- Joins three air parts at tank pressure, 15 bar with relief at 16: the tube from the tank, a pressure transmitter and a regulator.
- Sits on the back of a mast's web, under a deck. The flat strip there is 40 mm wide, between two windows. Its M3 threads are 16 and 38 mm below the deck, 10 mm to one side of the strip's middle.
- Screws: M3 × 25.
- All three parts have G1/8 studs 6 mm long. The tube fitting has a 13 mm hexagon. The regulator is 17 mm thick and 46 mm long. The transmitter has a 17 mm hexagon and must point down; its leads leave sideways, through an outlet that reaches 13 mm from its axis.
- Tube fitting and regulator both leave toward the side away from the screws.
- 3 a year, outdoors.

With one part pointing down and two sideways, a single vertical gallery with two side taps does the job. I make it as a block of 6061-T6, 30 × 52 × 22 mm, squared on the mill and then drilled and tapped in a jig.

- The transmitter screws into the gallery's own mouth, so no hole needs a plug.
- The gallery lies at half thickness, 11 mm off the web. The transmitter's hexagon measures 9.8 mm to its corners and clears the web by 1.2 mm. Its lead outlet reaches 13 mm and would strike the web by 2 mm as it turns, so the transmitter is screwed in before the block goes on the web, and is left with its outlet toward the screws' side.
- The side taps are 22 mm apart, level with the screws. The 17 mm regulator then turns 6 mm clear of the fitting beside it.
- The screws pass on the closed side, with 3.9 mm of metal between their holes and the gallery.
- Heads sunk by 4 mm leave 18 mm of grip, so the screws reach 7 mm into the web.
- The top edge ends 4 mm below the deck.

The part in build123d (millimetres):

```python
"""Supply block. Joins the tank's tube, the pressure transmitter and the regulator.

x points away from the screws, y up, z out from the web. The origin lies on the web, in the middle of the strip, 30 mm below the deck.
"""

from build123d import *

G18 = 9.73
G18_DRILL = 8.8
VALVE_T = 18
MANIFOLD_T = 22
SUPPLY_W = 30
SUPPLY_L = 52
SUPPLY_PORTS = (14, -8)
SUPPLY_SCREW_X = -10
PORT_THREAD = 7.5
METRIC = {3: (0.5, 3.4, 5.5, 2.5, 6.5), 4: (0.7, 4.5, 7, 3, 8), 5: (0.8, 5.5, 8.5, 4, 9.5), 6: (1, 6.6, 10, 5, 11), 8: (1.25, 9, 13, 6, 15), 10: (1.5, 11, 16, 8, 18)}
SUNK = 0.4  # of a cap head under the face
POINT = 0.3  # height of a drill's point, per diameter
UP = (Align.CENTER, Align.CENTER, Align.MIN)
PX = (1, 0, 0)
NY = (0, -1, 0)


def facing(way, *points):
    """Places at these points whose z points that way."""
    return [Location(Plane(origin=point, z_dir=way)) for point in points]


def at(points, z):
    return [(p[0], p[1], z) for p in points]


def spun(*outline):
    """A solid of revolution about z, from (radius, height) corners."""
    return Solid.revolve(Face(Wire.make_polygon([(r, 0, z) for r, z in outline])), 360, Axis.Z)


def bore(*outline):
    """Cuts a hole at the current locations; (diameter, depth) corners from its mouth inward."""
    corners = [(d / 2, -depth) for d, depth in outline]
    add(spun((0, corners[0][1]), *corners, *([(0, corners[-1][1])] if corners[-1][0] else [])), mode=Mode.SUBTRACT)


def counterbored(size, depth, sink=None):
    _, hole, _, _, wide = METRIC[size]
    sink = sink or size + SUNK
    bore((wide, 0), (wide, sink), (hole, sink), (hole, depth))


SUPPLY_END, SUPPLY_TAPS = (0, -SUPPLY_L / 2, MANIFOLD_T / 2), [(SUPPLY_W / 2, y, MANIFOLD_T / 2) for y in SUPPLY_PORTS]
SUPPLY_SCREWS = [(SUPPLY_SCREW_X, y) for y in SUPPLY_PORTS]


def air_port(deep):
    """A G1/8 port, drilled on to this depth."""
    bore((G18, 0), (G18, PORT_THREAD), (G18_DRILL, PORT_THREAD), (G18_DRILL, deep), (0, deep + POINT * G18_DRILL))


with BuildPart() as block:
    Box(SUPPLY_W, SUPPLY_L, MANIFOLD_T, align=UP)
    with Locations(*facing(NY, SUPPLY_END)):
        air_port(SUPPLY_L / 2 + SUPPLY_PORTS[0] + 4)
    with Locations(*facing(PX, *SUPPLY_TAPS)):
        air_port(SUPPLY_W / 2 - 2)
    with Locations(*at(SUPPLY_SCREWS, MANIFOLD_T)):
        counterbored(3, MANIFOLD_T, MANIFOLD_T - VALVE_T)

result = block.part
```
